- Closes the bottom of a square laboratory cell for liquid samples and is the face the cell stands on.
- Datum: the centre of its upper face. Four walls stand on that face, filling the band between a 10.0 mm and a 12.5 mm square. The joint must be leak-tight.
- The walls are glass and expand by 3.3 µm per metre and kelvin.
- A flat holder floor supports it, 1.05 to 1.45 mm below the datum. The holder pocket is 12.65 mm square at its tightest.
- Light crosses the cell horizontally, never through this part.
- It carries 3.5 mL of sample, about 0.034 N, when the cell is lifted.
- It meets water at 5 to 80 °C, ethanol at 5 to 70 °C, and acetone at up to 50 °C. Nothing may leach out.
- The cell is set down on benches and in racks many times a day.
- 20,000 a year.

The joint has to stay tight from 5 to 80 °C and give nothing to the sample. That rules out glue and calls for a material that expands like the walls. Borosilicate glass 3.3 does, and it can be fused to them.

The part is a plate 12.5 mm square, flush with the walls and inside the 12.65 mm pocket. At 1.25 mm thick it sits in the middle of the permitted height. The upper face is one uninterrupted plane, so all four walls seat on it together. It is polished before fusing.

The plate is diced from sheet and ground. No light passes through it, so the underside stays ground and matt, which saves a polishing step. The four lower edges and the four upright corners carry 0.3 mm bevels, because those edges strike benches and racks. The foot that remains is 11.9 mm across.

The model, in CadQuery:

```python
"""Base. The matt floor; its ground underside stands on the holder's floor.

z = 0 is the underside; the datum, the centre of the upper face, is at z = WALL.
"""

import cadquery as cq

PATH = 10.0  # light path; across it, the gauge core of the fusing fixture sets the same size
WALL = 1.25  # windows, side walls and base
WIDTH = PATH + 2 * WALL
BEVEL = 0.3  # on the cell's twelve outer edges, against chipping

plate = cq.Workplane("XY").box(WIDTH, WIDTH, WALL, centered=(True, True, False))

# Upright and underside bevels are ground separately, so they meet in a point at each corner
base = plate.edges("|Z").chamfer(BEVEL).intersect(plate.edges("<Z").chamfer(BEVEL))

result = base
```
